A folding plastic propeller blade needs a bearing at its root. The blade is injection-moulded round this bearing, and the pair turns on a fixed stainless steel sleeve 7.97 mm across.

The root is 6.4 mm thick at the pivot, where it has a round boss 16 mm across. The bearing has to stay inside that boss and leave plastic round it. A PTFE washer with an 8.4 mm bore lies under the root. On top a disc spring with an 8.2 mm bore presses down with 130 N on its inner edge, to give the blade some friction.

In flight the blade pulls outward with about 1.7 kN. It swings through about a quarter turn when it opens or folds, and hardly moves otherwise. Spray and rain get in, and nobody will grease it. We need 2,400 a year.

The bearing carries a high load but moves seldom and slowly, so a plain metal bush is enough. Free-cutting brass runs on stainless steel without seizing, doesn't rust and isn't harmed by the moulding heat. It is turned from bar, reamed and tumbled.

The bore is 8.05 mm, 0.08 mm larger than the sleeve. Over the full 6.4 mm length the pressure is 1,700 / (7.97 × 6.4) = 33 MPa.

The outside is 11 mm, which leaves a 2.5 mm ring of plastic within the boss. The ends are flush with the root. The disc spring's inner edge, 8.2 mm across, therefore presses on brass and doesn't dig into the plastic.

A groove 2 mm wide and 0.4 mm deep runs round the middle. Plastic flows in and locks the bush endways: its shoulder has about 13 mm², so even all of the spring's 130 N would give only 10 MPa.

CAD program (CadQuery, mm):

```python
"""Blade eye. Stands in the blade's mould; the plastic locks into its groove."""

import cadquery as cq

ROOT_T = 6.4
BLADE_PIN = 8
EYE_D = 11
EYE_PLAY = 0.05
EYE_GROOVE = (2, 0.4)


def spun(profile):
    """A solid of revolution about z from (radius, height) corners."""
    return cq.Workplane("XZ").polyline(profile).close().revolve(360, (0, 0), (0, 1))


width, depth = EYE_GROOVE
end = [((BLADE_PIN + EYE_PLAY) / 2, ROOT_T / 2), (EYE_D / 2, ROOT_T / 2), (EYE_D / 2, width / 2), (EYE_D / 2 - depth, width / 2)]

result = spun(end + [(r, -z) for r, z in end[::-1]])
```
